Three spur gears of a robot's hoist run in grease on the outside of a bearing plate, and need a closed housing, 400 a year. From the middle between the two large gears, these have their axes at −60 and +60 mm and are 124 mm over the teeth; the pinion is at +140 mm, 44 mm over the teeth, and turns at up to 3,000 rpm. The housing seats on a flat 2 mm back plate. From that seat, the gears' end screws reach out 27 mm. M5 threads in the bearing plate are at −118, 0 and +118 mm, 45 mm above and below the axes. A tape spool begins at +173 mm and a tray lies 72 mm above the axes. The spool's plastic shroud hangs from this rubber-mounted tray; it begins at +167 mm, from 14 mm above the axes upward and from 27.5 mm out from the seat.

The housing carries no load. It has to keep grease near the teeth and seal on a flat face. At 400 a year I mill it from 6061 plate instead of paying for a casting tool, with sealing face, pockets, holes and outline in one set-up.

Three overlapping round pockets follow the gears with 2 mm round the tips: two of 128 mm and one of 48 mm. The close fit leaves the grease little room to settle away from the mesh. Pockets are 28 mm deep, 1 mm beyond the end screws, under a 3 mm floor.

Walls are 3 mm at their thinnest. The outline narrows toward the pinion and ends at +167 mm, 6 mm from the spool; its top is at 67 mm, 5 mm under the tray. The end's two corners lie 12 mm above and below the axes, which clears the spool's shroud by 2 mm and keeps the 3 mm wall. With corners at 24 mm the end would touch the shroud at +167 mm, between 14 and 17 mm above the axes. The six screw holes run the full 31 mm through solid corners outside the pockets, so they don't leak.

CAD program (build123d, mm):

```python
"""Gear case."""

from functools import cache
from build123d import *

MODULE = 2
PINION_TEETH = 20
GEAR_TEETH = 60
COUNTER_X = MODULE * GEAR_TEETH / 2
MOTOR_X = COUNTER_X + MODULE * (GEAR_TEETH + PINION_TEETH) / 2
GEAR_HUB_R, PINION_HUB_R = 11, 16
CASE_DEPTH = 31
CASE_WALL = 3
CASE_GAP = 2
CASE_SCREWS = [(x, z) for x in (-118, 0, 118) for z in (-45, 45)]
UP = (0, 0, 1)
ON_BASE = (Align.CENTER, Align.CENTER, Align.MIN)
CLEAR = {3: 3.4, 4: 4.5, 5: 5.5, 6: 6.6, 8: 8.5, 12: 13}


def outline(corners, plane=Plane.XY):
    """A sketch through corners (x, y), or (x, y, radius) where they are round."""
    with BuildSketch(plane) as sketch:
        with BuildLine():
            Polyline(*[corner[:2] for corner in corners], close=True)
        make_face()
        for x, y, radius in (corner for corner in corners if len(corner) == 3):
            fillet(sketch.vertices().sort_by_distance((x, y, 0))[0], radius)
    return sketch.sketch


def slab(corners, z0, z1, mode=Mode.ADD):
    extrude(outline(corners, Plane.XY.offset(z0)), z1 - z0, dir=UP, mode=mode)


def level(points, z):
    return [(x, y, z) for x, y in points]


def facing(point, way):
    return Plane(point, z_dir=way).location


def rods(d, length, points, way=UP, mode=Mode.ADD):
    with Locations(*[facing(point, way) for point in points]):
        Cylinder(d / 2, length, align=ON_BASE, mode=mode)


def holes(d, depth, points, way=UP):
    rods(d, depth, points, way, Mode.SUBTRACT)


GEARS = [(-COUNTER_X, GEAR_TEETH, GEAR_HUB_R), (COUNTER_X, GEAR_TEETH, GEAR_HUB_R), (MOTOR_X, PINION_TEETH, PINION_HUB_R)]
CASE_POCKETS = [(x, MODULE * (teeth + 2) + 2 * CASE_GAP) for x, teeth, _ in GEARS]


def case_corners():
    high, low = (d / 2 + CASE_WALL for _, d in CASE_POCKETS[1:])
    half = [(MOTOR_X + low, 12, 15), (MOTOR_X - low, high, 20), (-COUNTER_X - high, high, 20)]  # the low end passes 2 mm from the spool's shroud
    return half + [(x, -z, r) for x, z, r in reversed(half)]


@cache
def make_gear_case():
    """It holds the grease that the three gears run in, and is bedded on its back plate with flange sealant."""
    with BuildPart() as case:
        slab(case_corners(), 0, CASE_DEPTH)
        for x, d in CASE_POCKETS:
            holes(d, CASE_DEPTH - CASE_WALL, [(x, 0, 0)])
        holes(CLEAR[5], CASE_DEPTH, level(CASE_SCREWS, 0))
    return case.part


result = make_gear_case()
```
